- Joins a gear motor's shaft to an 80 mm plastic wheel.
- Datum: the wheel's middle plane; distances toward the motor are negative.
- Shaft: 5.4 mm with two flats 3.7 mm apart, 8 mm long, its tip at -14.5 mm. It has a 1.7 mm screw hole in its end.
- Wheel: two hub floors, each 1.6 mm thick, meeting at the datum, with a hexagonal hole 5.94 mm across flats through both.
- One 2.2 mm tapping screw passes down the axis from the wheel's outer side and pulls all together. Its 4.2 mm head bears on a cap, whose foot, 9.2 mm across, stands on the outer floor.
- Torque: 0.2 N m, both ways, at stall. Wheel load: 8 N.
- No free play on shaft or wheel, since reversing would work the screw loose.
- Fitted by hand; 4,000 a year.

Both joints must grip without play, yet go on by hand, so a slightly yielding plastic suits. At 4,000 a year I mould it in nylon.

The socket is 8 mm deep and 0.08 mm tighter than the shaft. At stall the flats press at about 10 MPa, which nylon bears. A 6 mm hexagon, 0.06 mm over the hole, reaches through the inner floor and 1.4 mm into the outer one, so it drives both. It stops 0.2 mm short of the outer floor's face, and the screw, through the cap, clamps the hub rather than the hexagon.

Behind it, a 13 mm flange bears on the hub. The body tapers from 9.4 to 8.6 mm for draft. The screw's bore narrows toward the shaft, from about 3.1 to 2.5 mm, so the two core pins, one from each end, meet at the socket's floor.

CAD program (CadQuery, mm):

```python
"""Wheel coupling."""

import math
import cadquery as cq

MOTOR_X = 82
WHEEL_X = 115
TT_SHAFT_D, TT_FLATS, TT_SHAFT_L, TT_FLAT_L = 5.4, 3.7, 37, 8  # double-D shaft of the TT gear motor
HUB_WALL = 1.6
HEX_AF, COUPLING_D, COUPLING_FLANGE_D, WHEEL_SCREW_HOLE = 6, 9, 13, 2.5
SHAFT_GRIP = 0.08
SHAFT_TIP = MOTOR_X + TT_SHAFT_L / 2 - WHEEL_X


def flatted(d, flats, length, z):
    plane = cq.Workplane("XY", origin=(0, 0, z))
    return plane.circle(d / 2).extrude(length).intersect(plane.rect(2 * d, flats).extrude(length))


def make_wheel_coupling():
    """Takes the flats of the TT shaft and drives both hub halves by its hexagon"""
    mouth, flange = SHAFT_TIP - TT_FLAT_L, -2 * HUB_WALL
    body = (
        cq.Workplane("XZ")
        .polyline([(0, mouth), (COUPLING_D / 2 - 0.2, mouth), (COUPLING_D / 2 + 0.2, flange), (COUPLING_FLANGE_D / 2, flange), (COUPLING_FLANGE_D / 2, -HUB_WALL), (0, -HUB_WALL)])
        .close()
        .revolve(360, (0, 0), (0, 1))
    )
    hexagon = (
        cq.Workplane("XY", origin=(0, 0, -HUB_WALL))
        .polygon(6, HEX_AF / math.cos(math.pi / 6))
        .extrude(2 * HUB_WALL - 0.2)
        .faces(">Z")
        .chamfer(0.4)
    )
    socket = flatted(TT_SHAFT_D - SHAFT_GRIP, TT_FLATS - SHAFT_GRIP, TT_FLAT_L, mouth)
    screw_hole = cq.Solid.makeCone(WHEEL_SCREW_HOLE / 2, WHEEL_SCREW_HOLE / 2 + 0.3, HUB_WALL - SHAFT_TIP, pnt=cq.Vector(0, 0, SHAFT_TIP))
    return (
        body.union(hexagon)
        .cut(socket)
        .faces("<Z")
        .edges()
        .filter(lambda e: e.Length() < COUPLING_D)  # the socket's rim, not the outer circle
        .chamfer(0.4)
        .cut(cq.Workplane(obj=screw_hole))
    )


result = make_wheel_coupling()
```
